The stop button on the left of a radio-controlled mower must be easy to hit but safe from branches, so it sits in a recess behind an 8 mm side wall. Design what holds it.

Depths run inward from the wall's inner face; points are (forward, up) in mm.
- Wall window: 592 to 676 forward, 586 to 708 up.
- Wall holes for two M8 bolts, fitted from outside: (570, 755) and (606, 755). Nobody can hold a nut inside.
- Button: 22 mm mount at (633, 648). Its head is 34 mm high, and must stay behind the wall's outer face.
- The engine's air pipe, 46 mm thick, stands upright 77 deep at 540 forward, from 700 to 775 up. It sways by 4 mm.
- A blow on the button: 200 N.

One per machine, 100 a year.

I fold the holder from one strip of 4 mm S235, 130 mm wide, with two bends. A flange lies on the wall above the window, a shelf leads inward, and a panel hangs down from it with a 22.5 mm hole for the button.

The panel's face is 52 mm behind the wall, 60 mm from its outside, so the button's head sits 26 mm deep. Weld nuts in the flange let the bolts be driven from outside.

A 200 N blow acts 107 mm below the bolts: 21 Nm. Both bolts stand behind the button, near the flange's rear end, so its front end carries little. I count only 18 mm to each side of each bolt: beside the nut holes 51 mm is left, and the stress is 157 MPa. S235 yields at 235 MPa.

The flange starts at 552 mm, to surround the first bolt. A panel starting there would leave the air pipe only 1 mm. So I cut the panel back by 14 mm, and the shelf's corner with it. That leaves 10 mm, more than twice the sway.

The model, in build123d:

```python
"""Switch pocket left. Its rear edge is cut back, so that the engine's air intake can sway past it.

x points to the machine's right from its middle, y forward and z up. The wall's inner face lies at x = -274, and depth runs toward +x.
"""

import math
from build123d import *

UP = (0, 0, 1)
BEND_RADIUS = 1.5  # inside radius of every fold, in thicknesses
WALL_X = 274
DECK_Z = 920
POCKET_SCREWS = [(570, 755), (606, 755)]
POCKET_Y = (552, 682)
POCKET_X = 222
POCKET_T = 4
SWITCH_AT = (633, 648)
POCKET_RELIEF = (18, 14)  # outward and forward from the left pocket's rear edge
CUT = Mode.SUBTRACT


def outline(corners, mode=Mode.ADD):
    """Adds the face within the corners to the sketch; a corner with a radius is rounded."""
    points, runs = [Vector(c[0], c[1]) for c in corners], []
    for k, corner in enumerate(corners):
        here = points[k]
        back, on = (points[k - 1] - here).normalized(), (points[(k + 1) % len(points)] - here).normalized()
        if len(corner) < 3 or not corner[2]:
            runs.append([here])
            continue
        half = math.radians(back.get_angle(on)) / 2
        reach, sag = corner[2] / math.tan(half), corner[2] / math.sin(half) - corner[2]
        runs.append([here + back * reach, here + (back + on).normalized() * sag, here + on * reach])
    edges = []
    for run, following in zip(runs, runs[1:] + runs[:1]):
        if len(run) == 3:
            edges.append(Edge.make_three_point_arc(*run))
        if (following[0] - run[-1]).length > 1e-6:
            edges.append(Edge.make_line(run[-1], following[0]))
    face = Face(Wire(edges))
    add(face if face.normal_at().Z > 0 else -face, mode=mode)


def windows(size, centres, radius=2, mode=CUT):
    with Locations(*centres):
        RectangleRounded(*size, radius, mode=mode)


def folded(line, t):
    """The corners of a folded sheet's section: the line is one face, and the metal lies to its right."""
    points, near, far = [Vector(*p) for p in line], [], []
    ways = [(b - a).normalized() for a, b in zip(points, points[1:])]
    for point, before, after in zip(points, ways[:1] + ways, ways + ways[-1:]):
        turn, inside = before.cross(after).Z, BEND_RADIUS * t
        shift = (before + after).cross(Vector(UP)) * (t / (1 + before.dot(after)))
        radii = (0, 0) if abs(turn) < 1e-9 else (inside, inside + t) if turn > 0 else (inside + t, inside)
        near.append((point.X, point.Y, radii[0]))
        far.append((point.X + shift.X, point.Y + shift.Y, radii[1]))
    return near + far[::-1]


def fold(line, t, plane, span):
    """Adds a folded sheet whose section lies in the plane, from span[0] to span[1] along its normal."""
    with BuildSketch(plane.offset(span[0])) as section:
        outline(folded(line, t))
    extrude(section.sketch, amount=span[1] - span[0])


def rod(d, start, end, mode=Mode.ADD):
    way = Vector(end) - Vector(start)
    add(Solid.make_cylinder(d / 2, way.length, Plane(origin=start, z_dir=way)), mode=mode)


def rod_x(d, x, centre=(0, 0), mode=Mode.ADD):
    rod(d, (x[0], *centre), (x[1], *centre), mode)


WELD_NUT_HOLE = 10.5


def make_switch_pocket_right():
    """The pocket as it would stand on the right wall, not yet cut back; it is mirrored below to make the left one."""
    with BuildPart() as part:
        fold([(WALL_X, 772), (WALL_X, 716), (POCKET_X, 716), (POCKET_X, 580)], POCKET_T, Plane.XZ, (-POCKET_Y[1], -POCKET_Y[0]))
        rod_x(22.5, (POCKET_X - POCKET_T, POCKET_X), SWITCH_AT, CUT)
        for centre in POCKET_SCREWS:
            rod_x(WELD_NUT_HOLE, (WALL_X - POCKET_T, WALL_X), centre, CUT)
    return part.part


with BuildPart() as part:
    add(mirror(make_switch_pocket_right(), Plane.YZ, mode=Mode.PRIVATE))
    with BuildSketch():
        windows([2 * size for size in POCKET_RELIEF], [(-POCKET_X, POCKET_Y[0])], POCKET_T, Mode.ADD)
    extrude(amount=DECK_Z, mode=CUT)

result = part.part
```
